In a snow blower, an impeller of 178 mm radius spins in a round cup behind the housing's back wall, and snow that it carries past the outlet must not spill forward over the top of the cup's mouth. Design the piece that holds it in: the mouth has a radius of 183 mm about a centre 240 mm above the ground, and the wall's inner face is upright up to 356 mm, then curves forward at a radius of 260 mm. Two M5 studs stand square to that wall, 112 mm either side of the centre and 401 mm up, and project 10 mm. The impeller goes in from the front, through the mouth, before this piece. It meets wet, salty snow, and 10,000 are needed a year.

The piece has to cover the top of the mouth, yet come off, because an impeller of 178 mm radius can't pass an opening that is cut down to 156 mm above its centre. So it sits on the two studs under nuts, through 5.5 mm holes, and isn't welded.

It is a crescent of 2 mm DC01 sheet, pressed to the wall's own curve so that it lies flat against it, and powder coated. Its lower edge hangs 27 mm into the mouth at the middle. The overlap fades to about 1 mm at the two feet, 335 mm above the ground, so the sides stay open for incoming snow. The outer edge runs 26 mm outside the mouth, which leaves about 10 mm of sheet beyond the stud holes. The corners at the feet are rounded to 6 mm.

The part in FreeCAD (millimetres):

```python
"""Baffle."""

import FreeCAD as App
import Part
from FreeCAD import Vector
from math import cos, radians, sin

WIDTH, SHEET = 864, 2
HALF = WIDTH / 2
TOP_Z = 620
BACK_Y, ROOF_R = 205, 260
ROOF = (BACK_Y - ROOF_R, TOP_Z - 2 * SHEET - ROOF_R)
CUP_R = 183
AUGER_Z = 198
CENTRES = 42.2
WORM_Z = AUGER_Z + CENTRES


def around(r, angle, centre=(0, 0)):
    return centre[0] + r * cos(radians(angle)), centre[1] + r * sin(radians(angle))


# The sheet follows the back wall and the start of the roof curve
outer_foot = Vector(-HALF, BACK_Y, 300)
outer_bend = Vector(-HALF, BACK_Y, ROOF[1])
outer_mid = Vector(-HALF, *around(ROOF_R, 15, ROOF))
outer_end = Vector(-HALF, *around(ROOF_R, 30, ROOF))
inner_end = Vector(-HALF, *around(ROOF_R - SHEET, 30, ROOF))
inner_mid = Vector(-HALF, *around(ROOF_R - SHEET, 15, ROOF))
inner_bend = Vector(-HALF, BACK_Y - SHEET, ROOF[1])
inner_foot = Vector(-HALF, BACK_Y - SHEET, 300)
profile = Part.Wire([
    Part.LineSegment(outer_foot, outer_bend).toShape(),
    Part.Arc(outer_bend, outer_mid, outer_end).toShape(),
    Part.LineSegment(outer_end, inner_end).toShape(),
    Part.Arc(inner_end, inner_mid, inner_bend).toShape(),
    Part.LineSegment(inner_bend, inner_foot).toShape(),
    Part.LineSegment(inner_foot, outer_foot).toShape(),
])
sheet = Part.Face(profile).extrude(Vector(WIDTH, 0, 0))

# Crescent outline, seen from the front, with rounded feet
front = Vector(0, -1, 0)
baffle_outline = Part.makeCylinder(CUP_R + 26, 60, Vector(0, BACK_Y + 5, WORM_Z), front)
baffle_outline = baffle_outline.cut(
    Part.makeCylinder(229, 60, Vector(0, BACK_Y + 5, 167), front))
baffle_outline = baffle_outline.cut(
    Part.makeBox(WIDTH, 1000, 335, Vector(-HALF, -500, 0)))
feet = [e for e in baffle_outline.Edges
        if e.BoundBox.ZMax < 335.01 and e.BoundBox.YLength > 1]
baffle_outline = baffle_outline.makeFillet(6, feet)

# Stud holes, square to the roof curve
stud_dir = Vector(0, *around(1, 10))
baffle_studs = [
    Part.makeCylinder(
        5.5 / 2, 50,
        Vector(x, *around(ROOF_R, 10, ROOF)) - stud_dir * 25,
        stud_dir)
    for x in (-112, 112)
]

result = sheet.common(baffle_outline).cut(baffle_studs).removeSplitter()
Part.show(result)
```
